Design the door's half of a pin hinge for a steel cabinet. Three carry a 7 kg door 450 mm wide; the outer two are 826 mm apart.

Take the pin's axis as datum. The pin is 4.8 mm in diameter and drops in from above. The inner face of the door's skin lies 9 mm from the axis. The door's side flange is 5 mm outboard, and a stiffener on the skin begins 16.5 mm inboard. The fixed half has two knuckles with a 13 mm window between them, and your piece turns in that window through about 195°. The wall beside the cabinet stops the door, not the hinge.

Assume that one leaf may carry the whole weight, 70 N, and that the top one is also pulled sideways with 18 N. The door is 1.5 mm mild steel, painted with its hinge parts in place. Quantity: 1,200 a year.

One strip of 2 mm S235 makes the whole leaf: a curled knuckle, a short arm and a foot that lies on the skin. It is laser cut, folded and curled, and S235 both curls and welds well.

The knuckle's bore is 5 mm, 0.2 over the pin. It must be plugged while the door is painted: a coat 0.07 mm thick would take 0.14 of that, and the pin might no longer drop in. Its outside is 9 mm, which leaves 0.5 mm to the door's flange. The leaf is 12 mm high in the 13 mm window, so it turns freely without much lift.

The foot lies 9 mm from the axis and runs 14 mm inboard of it, 2.5 short of the stiffener. That leaves a flat to weld.

The sideways 18 N acts about 8 mm from the foot: 144 N mm on a 12 x 2 section of 8 mm³, or 18 MPa. The door's full weight bends the strip on edge, the stiff way, with about 12 MPa.

The model, in build123d:

```python
"""Door leaf. The middle knuckle; its foot lies on the door's skin."""

from build123d import *

SHEET = 1.5
PLATE = 2
DOOR_DEPTH = 20
DOOR_GAP = 3
DOOR_Y = -DOOR_GAP - DOOR_DEPTH
SKIN_Y = DOOR_Y + SHEET
KNUCKLE_BORE = 5
PIN_Y = -12.5
DOOR_LEAF_HEIGHT, DOOR_LEAF_FOOT = 12, 14
SIDES = (-1, 1)


def folded(line, thick, grow=0, radius=None):
    """The section of a strip folded along its middle line, which has this radius; grow adds a skin to both faces."""
    spots = [Vector(p) for p in line]
    ways = [(b - a).normalized() for a, b in zip(spots, spots[1:])]
    pairs = list(zip(ways[:1] + ways, ways + ways[-1:]))
    half = thick / 2 + grow
    mitres = [Vector(0, 0, 1).cross(a + b) * (half / (1 + a.dot(b))) for a, b in pairs]
    with BuildSketch() as section:
        Polygon(*[p - m for p, m in zip(spots, mitres)], *[p + m for p, m in zip(spots, mitres)][::-1], align=None)
        for spot, mitre, (a, b) in list(zip(spots, mitres, pairs))[1:-1]:
            inward = mitre if a.cross(b).Z > 0 else -mitre
            for side in SIDES:
                fillet(section.vertices().sort_by_distance(spot + inward * side)[0], (radius or 1.5 * thick) - side * half)
    return section.sketch


def hinge_section(reach, leg):
    """A knuckle curled about the origin, its arm along x, and a leg folded toward y."""
    bore = KNUCKLE_BORE / 2
    arm, corner = -bore - PLATE / 2, reach - PLATE / 2
    with BuildSketch() as section:
        Circle(bore + PLATE)
        Circle(bore, mode=Mode.SUBTRACT)
        Rectangle(reach, reach, align=(Align.MIN, Align.MAX), mode=Mode.SUBTRACT)
        add(folded([(0, arm), (corner, arm), (corner, leg)], PLATE))
    return section.sketch


with BuildPart() as leaf:
    extrude(hinge_section(PIN_Y - SKIN_Y, DOOR_LEAF_FOOT), DOOR_LEAF_HEIGHT)

result = leaf.part
```
